Background: a small underwater vehicle has a vertical thruster in a passage straight through its hull. This part is the passage's wall. Heights are from the hull's axis.

- Hull: 6061 tube, 110 mm outside, 104.4 bore, with a 74.2 mm hole through top and bottom for this part.
- Propeller: 64 mm across, on the passage's centreline, between heights 44 and 53.
- The motor's housing is carried by two struts, one ahead and one astern. Their feet are curved to a radius of 34.95 mm, about 18 mm wide and 18 high, centred at height −28.
- Each strut has a 7 mm passage that must open into the hull, one for wires and one for air.
- Sea water at 1.5 MPa inside the passage, air around it in the hull; the joints must be tight.
- Cables run past it on both sides within the hull.
- 30 a year.

The water is inside, so this wall is stretched, not crushed, and can be thin. I turn it from 6061 tube, which welds to the hull. With 74 mm outside and a 70 mm bore the wall is 2 mm, and the hoop stress is 1.5 × 35 / 2 = 26 MPa. The bore leaves the blade tips 3 mm. The outside leaves cables 15 mm on each side within the hull.

It runs from −62 to +62, so it stands 7 mm proud of the hull's crown and keel. That gives the weld a corner to fill all the way round.

The struts' feet sit inside, where a torch can't reach well. So I drill a 14 mm window through the wall at height −28, ahead and astern. Each foot covers its window with about 2 mm to spare all round and is welded through it from the outside. The 7 mm passage stays open in the middle.

The model, in CadQuery:

```python
"""Tunnel."""

import cadquery as cq

EDGE = 0.3  # broken edges and lead-ins
TUNNEL_D = 74
TUNNEL_BORE = 70
TUNNEL_LOW = -62
TUNNEL_TOP = 62
STRUT_WINDOW = 14
LEAD_Z = -28

tunnel = (
    cq.Workplane("XY", origin=(0, 0, TUNNEL_LOW))
    .circle(TUNNEL_D / 2)
    .extrude(TUNNEL_TOP - TUNNEL_LOW)
    .edges("%CIRCLE")
    .chamfer(EDGE)
    .faces(">Z")
    .workplane(origin=(0, 0, TUNNEL_TOP))
    .hole(TUNNEL_BORE)
)

strut_windows = (
    cq.Workplane("YZ")
    .center(0, LEAD_Z)
    .circle(STRUT_WINDOW / 2)
    .extrude(TUNNEL_D, both=True)
)

result = tunnel.cut(strut_windows)
```
